Three of these rails tie together the stand that holds the tools of a pipe-welding machine. Two lie level with the stand's runners, which are 31.75 mm high with inner faces 533.4 mm apart, and the front one carries two posts, 50.8 mm wide and 31.75 mm deep, flush with its front and centred 241.3 mm either side of the middle. The third spans the same gap between uprights 31.75 mm deep, with its top 308 mm above ground, and takes the ends of two shelf members, 50.8 mm wide and 31.75 mm high, on its front face at the same spacing; the shelf holds a control box of about 20 kg, so allow 200 N anywhere on a rail, outdoors in rain, for 600 rails a year.

One rail has to fit three places, so I use rectangular S235 tube, 50.8 x 31.75 mm, sawn square to 533.4 mm and MIG welded. Laid flat it is as high as the runners, and its 50.8 mm face leaves 19 mm behind the posts for their welds. Set on edge it is as deep as the uprights, and covers the full height of the shelf members' ends.

A wall of 1.5 mm is ample. With 200 N at the middle of a flat rail, the bending moment is 200 x 533.4 / 4 = 26.7 N m, and on a section modulus of about 2,500 mm³ that gives 11 MPa.

Both ends are welded shut against their neighbours. A 4 mm breather half way along one wide side lets the heated air out. That side faces down or back, away from the rain. The rail is powder coated with the welded stand.

The model, in OpenSCAD:

```openscad
// Cross rail.

$fn = 96;

TUBE_W = 50.8;
TUBE_T = 31.75;
TUBE_WALL = 1.5;
TUBE_R = 3;
STAND_W = 635;
INNER_W = STAND_W - 2 * TUBE_W;  // between the runners, and over the front frame
BREATHER_D = 4;

module rounded_rectangle(width, height, r) {
    offset(r = r)
        square([width - 2 * r, height - 2 * r], center = true);
}

// Tube along z from 0, its width along x.
module box_tube(length, width = TUBE_W) {
    linear_extrude(height = length)
        difference() {
            rounded_rectangle(width, TUBE_T, TUBE_R);
            rounded_rectangle(width - 2 * TUBE_WALL, TUBE_T - 2 * TUBE_WALL, TUBE_R - TUBE_WALL);
        }
}

module rail() {
    difference() {
        box_tube(INNER_W);
        // breather, through the +y wall only
        translate([0, 0, INNER_W / 2])
            rotate([-90, 0, 0])
                cylinder(h = TUBE_W, d = BREATHER_D);
    }
}

rail();
```
